Each tool carries this half of a manual tool changer, which plugs into the robot's half and is locked by a turning bolt. Datum: middle of the joint face, z toward the tool, angles from the lever side (+x).

- Robot half: bore 25.010 mm, 24 deep; a centring ring may fill the last 3 mm.
- Bolt along y at z −11: a half round of 12.4 mm. Open, it fills x 0 to 6.4. Locked, it lies at x below 0, its centre 0.18 mm toward the robot and 0.18 toward −x. It must draw the faces together with 0.055 mm of interference.
- Index pin 5.008 mm at radius 20, 19°, 9.5 proud.
- Air at radius 17.6, 165° and 195°, to M5 ports.
- Tool at z 15: ISO 9409-1-40-4-M6, dowel at 0°, screws from either side.
- Module plate on the −y side, 19.7 mm from the axis, two M3 at x ±5.6, z 7.5. Its own M3 holes for the module, at x ±12.5, z 3.3, must stay open.
- Label 20 × 5.
- Clamp up to 2.4 kN; peaks 700 N pull, 50 N m bending, 40 N m torsion. 1,000 a year.

The bolt has to pull on something inside the robot half, so the adapter gets a spigot with a hook in each wall. It is turned from 7075-T6 bar in one piece with the body, milled, and hard anodised for wear.

The spigot is 20 mm long and leaves 4 mm for the centring ring. It is cut to 24.965 mm and grows to 24.990, which gives 0.02 mm of play. A 16 mm bore leaves walls of 4.5 mm.

A 13.125 mm cross bore forms the hooks. It sits 10.82 mm behind the joint face, 0.18 nearer than the bolt, and this offset makes the half round draw the faces tight. A slot from x −0.2 to 6.5 lets the open half round pass. At their tips, where the slot is chamfered, the hooks are 2.1 mm thick, and they thicken toward the root.

The index hole runs right through at 5.03 mm. It is plugged in the anodising bath, as are the dowel hole and the threads: anodised, it would shrink to 5.005 mm and jam on the pin. M6 screws go in from the joint side, with their heads in pockets; the same holes are tapped M8 for screws from the tool side.

CAD program (build123d, mm):

```python
"""Adapter. The comments call the robot half the head."""

from math import cos, radians, sin, sqrt, tan
from build123d import *

BODY_D = 50
BODY_R = BODY_D / 2
ADAPTER_H = 15
FLAT_Y = 19.7  # axis to the flat that carries the module plate
RIM_CHAMFER = 0.5
EDGE_BREAK = 0.3
DRILL_POINT = 140
ANODISE = 0.025  # +-0.003
GROWTH = ANODISE / 2
H7_ALLOWANCE = 2 * GROWTH + 0.01  # a bore cut so much over size leaves the bath in the middle of H7
PITCH_R = 20
MOUNT_COUNT = 4
MOUNT_ANGLE = 45
MOUNT_ANGLES = [MOUNT_ANGLE + 360 * k / MOUNT_COUNT for k in range(MOUNT_COUNT)]
MOUNT_THREAD = 8
SHORT_THREAD_DEPTH = 11  # not used here: all four of the adapter's mounting threads run through
MOUNT_SINK_D = 8.7
CENTRING_D = 25 + H7_ALLOWANCE  # 25 H7 when anodised
CENTRING_DEPTH = 6
CENTRING_CHAMFER = 0.9
CENTRING_ROOT_R = 0.4
DOWEL_D = 6  # H7
DOWEL_DEPTH = 8
POCKET_W = 10.6  # for the head of an ISO 4762 M6
POCKET_DEPTH = 6.8
POCKET_FLARE = 0.5
POCKET_ROOT_R = 0.3
POCKET_SINK_D = 8.1  # only deburred, so that the M6 head keeps its seat
SPIGOT_PLAY = 0.02  # H7/g6 when both are anodised
SPIGOT_D = CENTRING_D - 4 * GROWTH - SPIGOT_PLAY
SPIGOT_L = 20  # leaves 4 mm of the head's bore for the robot's centring ring
SPIGOT_CHAMFER = 1
THROUGH_D = 16
THROUGH_CHAMFER = 0.7
INDEX_D = 5
INDEX_ANGLE = 19
PIN_PLAY = 0.03
PIN_CHAMFER = 0.2
BOLT_Z = -11
BOLT_PLAY = 0.03  # H7/f6 in the anodised bores, greased
CAM_D = 12.4  # ground in classes 0.01 apart: each head gets the bolt that gives the preload on a master adapter
CAM_THROW = 0.25
CAM_CREST = 45  # degrees behind the leading edge
CAM_LIFT = CAM_THROW * cos(radians(CAM_CREST))  # toward the robot, when locked
CAM_SHIFT = CAM_THROW * sin(radians(CAM_CREST))  # toward the ports
CAM_PRELOAD = 0.055  # +-0.013: 0.01 from the adapter, gauged after the bath, and 0.003 from the head with its bolt
HOOK_BORE_D = 13.1 + 2 * GROWTH
HOOK_TO_CAM = (HOOK_BORE_D - CAM_D) / 2 - GROWTH + BOLT_PLAY / 2 + CAM_PRELOAD  # between their centres
HOOK_Z = BOLT_Z - CAM_LIFT + sqrt(HOOK_TO_CAM**2 - (CAM_SHIFT - SPIGOT_PLAY / 2) ** 2) - 2 * GROWTH
SLOT_W = 6.7  # the open half round passes here
SLOT_X = 3.15
SLOT_CHAMFER = 0.5
PORT_ANGLES = (195, 165)  # port 1 is plugged, port 2 open
ADAPTER_PORT_Z = 7.5
PORT_THREAD = 5
PORT_THREAD_DEPTH = 5.3
PORT_DEPTH = 8.6
PORT_SINK_D = 5.5
SPOT_D = 8.8
SPOT_DEPTH = 0.5
SPOT_R = BODY_R - SPOT_DEPTH
AIR_R = 17.6
AIR_D = 3  # wider than the bore of an M5 fitting
LABEL_L = 20
LABEL_W = 5
LABEL_PLAY = 0.2
LABEL_DEPTH = 2.2
LABEL_R = BODY_R - LABEL_DEPTH
ADAPTER_LABEL = (90, 7.5)
PLATE_THREAD = 3
PLATE_SINK_D = 3.3
PLATE_THREAD_DEPTH = 5.4
PLATE_DRILL_DEPTH = 6.6
PLATE_SCREW_X = 5.6
ADAPTER_SCREWS = [(PLATE_SCREW_X, ADAPTER_H / 2), (-PLATE_SCREW_X, ADAPTER_H / 2)]
MODULE_X = 12.5  # M3 holes for the module
ADAPTER_MODULE_Z = 3.3
NOTCH_D = 2.5
NOTCH_DEPTH = 1.5
TAP_DRILL = {2: 1.6, 3: 2.5, 5: 4.2, 6: 5, 8: 6.8}
UP = (Align.CENTER, Align.CENTER, Align.MIN)
DOWN = (Align.CENTER, Align.CENTER, Align.MAX)


def polar(r, angle):
    return r * cos(radians(angle)), r * sin(radians(angle))


def radial(r, angle, z):
    """The plane that looks outward at this place; its X runs round the body."""
    return Plane((*polar(r, angle), z), x_dir=polar(1, angle + 90), z_dir=polar(1, angle))


def robot_side(x, y, z):
    """The plane that looks toward the robot at this place."""
    return Plane((x, y, z), x_dir=(1, 0, 0), z_dir=(0, 0, -1))


def underside(x, z, depth=FLAT_Y):
    """The plane that looks toward the module, so far under the main axis."""
    return Plane((x, -depth, z), x_dir=(1, 0, 0), z_dir=(0, -1, 0))


def half_section(points):
    """The section of a round feature, from (radius, z) corners."""
    with BuildSketch(Plane.XZ) as section:
        with BuildLine():
            Polyline(*points, close=True)
        make_face()
    return section.sketch


def point_length(d):
    return d / 2 / tan(radians(DRILL_POINT / 2))


def blind_hole(d, depth, sink_d=None, drill_d=None, drill_depth=None):
    """A hole below z = 0 with its countersink; a tapped or reamed one is drilled smaller and deeper."""
    mouth = [(sink_d / 2, 0), (d / 2, (d - sink_d) / 2)] if sink_d else [(d / 2, 0)]
    pilot = [(drill_d / 2, -depth), (drill_d / 2, -drill_depth)] if drill_d else []
    tip = (drill_depth or depth) + point_length(drill_d or d)
    with BuildPart() as hole:
        revolve(half_section([(0, 0), *mouth, (d / 2, -depth), *pilot, (0, -tip)]), Axis.Z)
    return hole.part


def pin_pilot(d, depth):
    """Diameter and depth of the drilling under a reamed pin hole."""
    return round(d) - 0.2, depth + 1


def pin_hole(d, depth):
    return blind_hole(d, depth, d + 2 * PIN_CHAMFER, *pin_pilot(d, depth))


def pocket_lip():
    """Where the straight wall of a screw pocket ends and its 45 degree flare begins."""
    return sqrt(BODY_R**2 - (POCKET_W / 2 + POCKET_FLARE) ** 2) - POCKET_FLARE


def screw_pocket():
    """A pocket below z = 0, open to the rim on +X."""
    half, lip, beyond = POCKET_W / 2, pocket_lip(), 3
    with BuildPart() as pocket:
        with BuildSketch():
            with BuildLine():
                Polyline((PITCH_R, -half), (lip, -half), (lip + beyond, -half - beyond), (lip + beyond, half + beyond), (lip, half), (PITCH_R, half))
                ThreePointArc((PITCH_R, half), (PITCH_R - half, 0), (PITCH_R, -half))
            make_face()
        extrude(amount=POCKET_DEPTH, dir=(0, 0, -1))
        fillet(pocket.edges().group_by(Axis.Z)[0], POCKET_ROOT_R)
    return pocket.part


def label_seat():
    with BuildPart() as seat:
        with BuildSketch():
            SlotOverall(LABEL_L + LABEL_PLAY, LABEL_W + LABEL_PLAY)
        extrude(amount=LABEL_DEPTH + 1, taper=-45)
    return seat.part


def body_half(face_z, port_z, label, screws, tapped_through):
    """What head and adapter have in common, from the joint face to the mounting face at face_z."""
    way = 1 if face_z > 0 else -1
    with BuildPart() as body:
        with BuildSketch():
            Circle(BODY_R)
        extrude(amount=face_z)
        chamfer(body.edges().filter_by_position(Axis.Z, face_z, face_z), RIM_CHAMFER)
        # Screw pockets and mounting holes
        with Locations(Plane((0, 0, 0), x_dir=(1, 0, 0), z_dir=(0, 0, -way))):
            with PolarLocations(0, MOUNT_COUNT, MOUNT_ANGLE):
                add(screw_pocket(), mode=Mode.SUBTRACT)
        chamfer(body.edges().filter_by_position(Axis.Z, -0.01, 0.01), EDGE_BREAK)
        wall = abs(face_z) - POCKET_DEPTH
        for angle in MOUNT_ANGLES:
            with Locations(Plane((*polar(PITCH_R, angle), way * POCKET_DEPTH), z_dir=(0, 0, -way))):
                add(blind_hole(TAP_DRILL[MOUNT_THREAD], wall, POCKET_SINK_D), mode=Mode.SUBTRACT)
            with Locations(Plane((*polar(PITCH_R, angle), face_z), z_dir=(0, 0, way))):
                thread = wall if angle in tapped_through else SHORT_THREAD_DEPTH
                CounterSinkHole(MOUNT_THREAD / 2, MOUNT_SINK_D / 2, thread, 90)
        # Flat and tapped holes for the module plate
        split(bisect_by=underside(0, 0), keep=Keep.BOTTOM)
        with Locations(*[underside(x, z) for x, z in screws]):
            add(blind_hole(PLATE_THREAD, PLATE_THREAD_DEPTH, PLATE_SINK_D, TAP_DRILL[PLATE_THREAD], PLATE_DRILL_DEPTH), mode=Mode.SUBTRACT)
        # Air ports, each with its spot face and its drilling from the joint face
        for angle in PORT_ANGLES:
            with Locations(radial(SPOT_R, angle, port_z)):
                Cone(SPOT_D / 2, SPOT_D / 2 + 1, 1, align=UP, mode=Mode.SUBTRACT)
                add(blind_hole(PORT_THREAD, PORT_THREAD_DEPTH, PORT_SINK_D, TAP_DRILL[PORT_THREAD], PORT_DEPTH), mode=Mode.SUBTRACT)
            with Locations(Plane(polar(AIR_R, angle), x_dir=(1, 0, 0), z_dir=(0, 0, -way))):
                add(blind_hole(AIR_D, abs(port_z)), mode=Mode.SUBTRACT)
        with Locations(radial(LABEL_R, *label)):
            add(label_seat(), mode=Mode.SUBTRACT)
    return body.part


def adapter_bore():
    """Centring recess and through bore, from the tool face to the spigot's end."""
    recess, bore, floor = CENTRING_D / 2, THROUGH_D / 2, ADAPTER_H - CENTRING_DEPTH
    return [(recess + CENTRING_CHAMFER, ADAPTER_H), (recess, ADAPTER_H - CENTRING_CHAMFER), (recess, floor), (bore + THROUGH_CHAMFER, floor),
            (bore, floor - THROUGH_CHAMFER), (bore, THROUGH_CHAMFER - SPIGOT_L), (bore + THROUGH_CHAMFER, -SPIGOT_L)]


with BuildPart() as adapter:
    add(body_half(ADAPTER_H, ADAPTER_PORT_Z, ADAPTER_LABEL, ADAPTER_SCREWS, MOUNT_ANGLES))
    Cylinder(SPIGOT_D / 2, SPIGOT_L, align=DOWN)
    chamfer(adapter.edges().sort_by(Axis.Z)[0], SPIGOT_CHAMFER)
    revolve(half_section([(0, ADAPTER_H), *adapter_bore(), (0, -SPIGOT_L)]), Axis.Z, mode=Mode.SUBTRACT)
    floor = ADAPTER_H - CENTRING_DEPTH
    circles = adapter.edges().filter_by(GeomType.CIRCLE).filter_by_position(Axis.Z, floor - 0.01, floor + 0.01)
    fillet(circles.sort_by(SortBy.RADIUS)[-1], CENTRING_ROOT_R)
    # The cross bore and its slot leave a hook in each wall of the spigot
    with BuildSketch(Plane.XZ):
        with Locations((0, HOOK_Z)):
            Circle(HOOK_BORE_D / 2)
        with Locations((SLOT_X, -SPIGOT_L)):
            Rectangle(SLOT_W, SPIGOT_L + BOLT_Z, align=(Align.CENTER, Align.MIN))
            Trapezoid(SLOT_W + 2 * SLOT_CHAMFER, SLOT_CHAMFER, 45, align=(Align.CENTER, Align.MIN))
    extrude(amount=BODY_R, both=True, mode=Mode.SUBTRACT)
    # Dowel hole and index hole
    with Locations((PITCH_R, 0, ADAPTER_H)):
        add(pin_hole(DOWEL_D, DOWEL_DEPTH), mode=Mode.SUBTRACT)
    x, y = polar(PITCH_R, INDEX_ANGLE)
    with Locations((x, y, ADAPTER_H), robot_side(x, y, 0)):
        add(blind_hole(INDEX_D + PIN_PLAY, ADAPTER_H, INDEX_D + PIN_PLAY + 2 * PIN_CHAMFER), mode=Mode.SUBTRACT)
    # Notches that keep the plate's holes for the module open
    with Locations(*[underside(x, ADAPTER_MODULE_Z) for x in (-MODULE_X, MODULE_X)]):
        Hole(NOTCH_D / 2, NOTCH_DEPTH)

result = adapter.part
```
